A five-sided violet light glows in each palm of a companion robot, and this part is its housing, 120 a year. Measured back from its front face, the palm gives it a pentagonal pocket 3.6 mm deep, 14.3 mm from centre to corners with 0.2 clearance, then a hole 1.2 mm smaller on every side, and a servo lies 12 mm behind; at the front it carries a flush opal ring 1.5 thick, 10.8 to its outer and 8.4 to its inner corners, with a dark centre plate inside. A round lamp board, 21 mm across and 1 thick with ten lamps near its edge, a 2.2 screw in the middle and a 1.8 mm locating hole 5 from it, lights the ring, which must look even, without bright dots.

Bare lamps right behind the opal ring would show as ten dots. The board therefore sits 6 mm behind the lens, and one open chamber between them mixes the light. The chamber is painted white, and the outside dark.

The inside is all undercuts and spokes, which suits sintered PA12, printed show face down. The front 3.6 mm fills the palm's pocket and takes the glue. Behind it the body steps in by 1.2 mm a side to pass the smaller hole. The lamp board goes in with it, and at 21 mm across it would stand 0.13 mm past the body's flats and have only 0.07 mm a side in the hole, less than sintered nylon can be trusted to keep. The board's designer is therefore asked for 20.6 mm across, which leaves 0.27 mm and still covers the chamber, whose corners reach 10.2 mm from the middle.

The dark centre plate needs support without blocking the chamber. It rests on a thin table on a 5.4 mm post, and five spokes 1.8 mm wide tie the post to the walls at the back. The post also takes the board's screw, in a 1.7 mm pilot hole, and a 1.6 mm peg sets the lamps to the five sides. The board's back lies 8.5 mm behind the front, which leaves 3.5 mm for the lead. The peg ends at 9 mm and the screw's head at 10.3 mm, only 1.7 mm from the servo, so the lead must run beside them. The model lacks the lead's route.

The model, in CadQuery:

```python
"""Palm rim."""

import math
import cadquery as cq

GLUE = 0.1
SMALL = (1.7, 2.5, 4.8, 6.4)
PALM_BOARD = (20.6, 2, 5, 6)  # the first is its diameter, which passes the palm's hole with 0.27 a side
PALM_LIGHT = (14.3, 10.8, 8.4, 2, -18, 1.5)


def five(r, start=90):
    return [(r * math.cos(a), r * math.sin(a)) for a in (math.radians(start + 72 * k) for k in range(5))]


def outline(r, radius, inset=0):
    """A pentagon with round corners, its sides moved in by the inset."""
    points = five(r - inset / math.cos(math.radians(36)))
    return cq.Sketch().polygon([*points, points[0]]).vertices().fillet(max(radius - inset, 0.4))


def pad(sketch, a, b):
    """Extrudes a sketch from a to b along Y."""
    return cq.Workplane("XZ", origin=(0, a, 0)).placeSketch(sketch).extrude(a - b)


PALM_SEAT = 3.6

sizes = PALM_LIGHT
board = PALM_BOARD
seat = PALM_SEAT

rim, outer, inner, corner, _, sheet = sizes
floor = sheet + board[3]
top = cq.Workplane("XZ", origin=(0, floor, 0))

body = pad(outline(rim, corner), 0, seat).faces("<Y").chamfer(0.035 * rim)
body = body.union(pad(outline(rim, corner, 1.2), seat, floor))
body = body.cut(pad(outline(outer, corner / 2, -GLUE), 0, sheet))
body = body.cut(pad(outline(outer, corner / 2, 0.4), sheet, floor))  # the chamber and all that follows

# a table for the centre, on a post and five spokes
table = pad(outline(inner, corner / 4, 0.4), sheet, sheet + 1.2)
post = top.circle(5.4 / 2).extrude(floor - sheet)
start = 2  # the spokes begin inside the post
spokes = top.polarArray((start + outer) / 2, 90, 360, 5).rect(outer - start, 1.8).extrude(1.6)
body = body.union(table.union(post).union(spokes))

# The pilot hole and clocking peg for a light board.
body = body.cut(top.circle(SMALL[0] / 2).extrude(6))
body = body.union(top.center(0, board[2]).circle(1.6 / 2).extrude(-1.5))

result = body
```
